Fixed half of a drone arm's folding joint. Datum: arm axis at the mating face; x outboard, y left, z up.

- Stub: carbon tube, 60 outside, ending at x -14, with a 4.1 mm jig hole at x -75 on the -y side.
- Outer half: its flange meets this face. It turns on a vertical 12 mm pin at y 53; its knuckle and bushes fill z -42 to 28. It folds 142 degrees toward +y and must stop there on its side face, y 38.
- Latch lever: 6 mm pin along y at x -7, z 53; 16.6 between its cheeks, with a disc spring each side.
- Safety catch: 15 thick, behind the flange, on an M5 shoulder screw along x at y -43, z 20. Its 7 mm spring pushes on this part at x -22, z 0, on the -y side.
- A 52 mm way for cables.
- Lift: 534 N m, opening the joint at the bottom. Rain.
- 200 a year.

Lift pulls the flanges apart at the bottom, where only the lower knuckle holds: 534 N m over about 79 mm, up to where the flanges press, is 6.8 kN. Its neck is 14 x 14 mm and 15 mm from the pin, so it bends at about 220 MPa. That calls for 7075, and for a 3 mm radius at the root, where a sharp corner would multiply it. At 200 a year I mill the half from solid in four set-ups.

The flange is 14 thick. Behind it a 70 mm sleeve grips the stub over 91 mm, slit below and closed by two M6 screws through ears. An M6 thread at x -75 takes a dog-point screw into the jig hole, which sets the hinge upright.

Two knuckles stand above and below the outer one. Each has a nose that meets the outer half's side at 142 degrees. The latch lug is 15.5 wide, which leaves 0.55 a side for the disc springs. The flange spreads to y -50 to hold the catch's thread, and a shallow seat in the sleeve keeps its spring in place.

The part in OpenSCAD (millimetres):

```openscad
// Rear inner half.

$fn = 192;
eps = 0.01;

TUBE_D = 60;
REAR_FOLD = 142;
LEAD = 0.5;  // lead-in chamfers
DOWEL_D = 6;
CLEAR_6 = 6.6;  // ISO 273, medium
FLANGE_T = 14;
FLANGE_SIDE = 38;
FLANGE_TOP = 42;
EAR_BOTTOM = -64;
CLAMP_V = 11;
CLAMP_L = 60;
CLAMP_FILLET = 10.5;
SLIT = 2;
CLAMP_SCREWS = [27, 48];
CLAMP_SCREW_H = -48;
SLEEVE_D = 70;
INNER_SLEEVE = 105;
CABLE_WAY = 52;
INNER_DOG = -75;
PIN_V = 53;
PIN_D = 12;
KNUCKLE_R = 14;
KNUCKLE_FLAT = 12;
KNUCKLES = [-56, -42, 28, FLANGE_TOP];  // the inner half's two lie between the first and the last pair
KNUCKLE_ROOT = 3;  // the radius at the roots of the inner half's knuckles, which carry the arm's lift
STOP_NOSE_R = 3;
STOP_NOSE_AT = 11;
FLANGE = [
    [FLANGE_SIDE, FLANGE_TOP], [-28, FLANGE_TOP], [-50, 27], [-50, 13], [-36, -24],
    [-CLAMP_V, EAR_BOTTOM], [CLAMP_V, EAR_BOTTOM], [FLANGE_SIDE, KNUCKLES[0]]
];
FLANGE_FILLET = 6;
LUG_R = FLANGE_T / 2;
PIVOT_H = 53;
PIVOT_LUG_V = [-7.75, 7.75];
CATCH_PIVOT = [-43, 20];
CATCH_T = 15;
SPRING_D = 7;
SPRING_SEAT = 1.2;

CATCH_X = -FLANGE_T - CATCH_T - 0.5;  // its inboard face
SPRING_X = CATCH_X + CATCH_T / 2;

function polar(radius, angle) = radius * [cos(angle), sin(angle)];

// Extrudes a (y, z) profile from x = 0 towards -x.
module extrude_back(length) {
    translate([-length, 0, 0]) rotate([90, 0, 90]) linear_extrude(length) children();
}

// A hole along +z from the origin.
module hole(d, depth, blind = false) {
    translate([0, 0, -eps]) cylinder(d = d, h = depth + (blind ? eps : 2 * eps));
}

// A through hole with a lead-in chamfer.
module reamed(d, depth) {
    hole(d, depth);
    translate([0, 0, -eps]) cylinder(r1 = d / 2 + 0.3 + eps, r2 = d / 2 - 0.2, h = 0.5 + eps);
}

// The corners on the -y side are rounded, the others stay sharp.
module flange_profile() {
    offset(r = FLANGE_FILLET) offset(delta = -FLANGE_FILLET) polygon(FLANGE);
    intersection() {
        polygon(FLANGE);
        translate([-20, -100]) square(200);
    }
}

// The clamp's ears, filleted into the sleeve.
module ear_profile() {
    v = CLAMP_V + CLAMP_FILLET;
    h = -sqrt(pow(SLEEVE_D / 2 + CLAMP_FILLET, 2) - v * v);
    difference() {
        polygon([
            [0, 0], [-v, h], [-CLAMP_V, h], [-CLAMP_V, EAR_BOTTOM],
            [CLAMP_V, EAR_BOTTOM], [CLAMP_V, h], [v, h]
        ]);
        for (side = [-1, 1]) translate([side * v, h]) circle(CLAMP_FILLET);
    }
}

// Plan of a knuckle; its nose meets the other half's side when the arm is folded by stop degrees.
module knuckle(stop) {
    reach = PIN_V - FLANGE_SIDE - STOP_NOSE_R;
    nose = [0, PIN_V] + polar(reach, stop - 90) + polar(STOP_NOSE_AT, stop);
    difference() {
        hull() {
            translate([0, PIN_V]) circle(KNUCKLE_R);
            translate(nose) circle(STOP_NOSE_R);
        }
        translate([-2 * KNUCKLE_R, PIN_V - KNUCKLE_FLAT - KNUCKLE_R]) square([4 * KNUCKLE_R, KNUCKLE_R]);
    }
    translate([-FLANGE_T, FLANGE_SIDE - eps]) square([FLANGE_T, PIN_V - FLANGE_SIDE + eps]);
}

module root_profile() {
    difference() {
        translate([-eps, -eps]) square(KNUCKLE_ROOT + eps);
        translate([KNUCKLE_ROOT, KNUCKLE_ROOT]) circle(KNUCKLE_ROOT);
    }
}

module body() {
    extrude_back(FLANGE_T) flange_profile();
    extrude_back(CLAMP_L) ear_profile();
    rotate([0, -90, 0]) cylinder(d = SLEEVE_D, h = INNER_SLEEVE);

    // lug for the latch
    lug_w = PIVOT_LUG_V[1] - PIVOT_LUG_V[0];
    translate([-FLANGE_T, PIVOT_LUG_V[0], FLANGE_TOP - eps])
        cube([FLANGE_T, lug_w, PIVOT_H - FLANGE_TOP + eps]);
    translate([-LUG_R, PIVOT_LUG_V[0], PIVOT_H]) rotate([-90, 0, 0]) cylinder(r = LUG_R, h = lug_w);

    // knuckles
    for (i = [0, 2])
        translate([0, 0, KNUCKLES[i]]) linear_extrude(KNUCKLES[i + 1] - KNUCKLES[i]) knuckle(REAR_FOLD);
    extrude_back(FLANGE_T) {
        translate([FLANGE_SIDE, KNUCKLES[1]]) root_profile();
        translate([FLANGE_SIDE, KNUCKLES[2]]) mirror([0, 1]) root_profile();
    }
}

module bore() {
    rotate([0, -90, 0]) rotate_extrude() polygon([
        [0, -eps],
        [CABLE_WAY / 2 + 1 + eps, -eps],
        [CABLE_WAY / 2, 1],
        [CABLE_WAY / 2, FLANGE_T],
        [TUBE_D / 2, FLANGE_T],
        [TUBE_D / 2, INNER_SLEEVE - LEAD],
        [TUBE_D / 2 + LEAD + eps, INNER_SLEEVE + eps],
        [0, INNER_SLEEVE + eps]
    ]);
}

module clamp_holes() {
    ear = CLAMP_V - SLIT / 2;
    for (x = CLAMP_SCREWS) {
        translate([-x, CLAMP_V, CLAMP_SCREW_H]) rotate([90, 0, 0]) hole(6, ear);
        translate([-x, -CLAMP_V, CLAMP_SCREW_H]) rotate([-90, 0, 0]) hole(CLEAR_6, ear);
    }
    translate([INNER_DOG, -SLEEVE_D / 2, 0]) rotate([-90, 0, 0]) hole(6, (SLEEVE_D - TUBE_D) / 2 + 0.5);
}

difference() {
    body();
    bore();
    translate([-INNER_SLEEVE - eps, -SLIT / 2, EAR_BOTTOM - eps])
        cube([INNER_SLEEVE + 2 * eps, SLIT, -EAR_BOTTOM + eps]);

    // hinge pin
    translate([0, PIN_V, KNUCKLES[3]]) rotate([180, 0, 0]) reamed(PIN_D, KNUCKLES[3] - KNUCKLES[0]);
    clamp_holes();
    // latch pivot
    translate([-LUG_R, PIVOT_LUG_V[0], PIVOT_H]) rotate([-90, 0, 0])
        reamed(DOWEL_D + 0.03, 2 * PIVOT_LUG_V[1]);
    // catch pivot
    translate([0, CATCH_PIVOT[0], CATCH_PIVOT[1]]) rotate([0, -90, 0]) hole(5, FLANGE_T);
    // spring seat
    translate([SPRING_X, -SLEEVE_D / 2, 0]) rotate([-90, 0, 0])
        hole(SPRING_D + 0.5, SPRING_SEAT, blind = true);
}
```
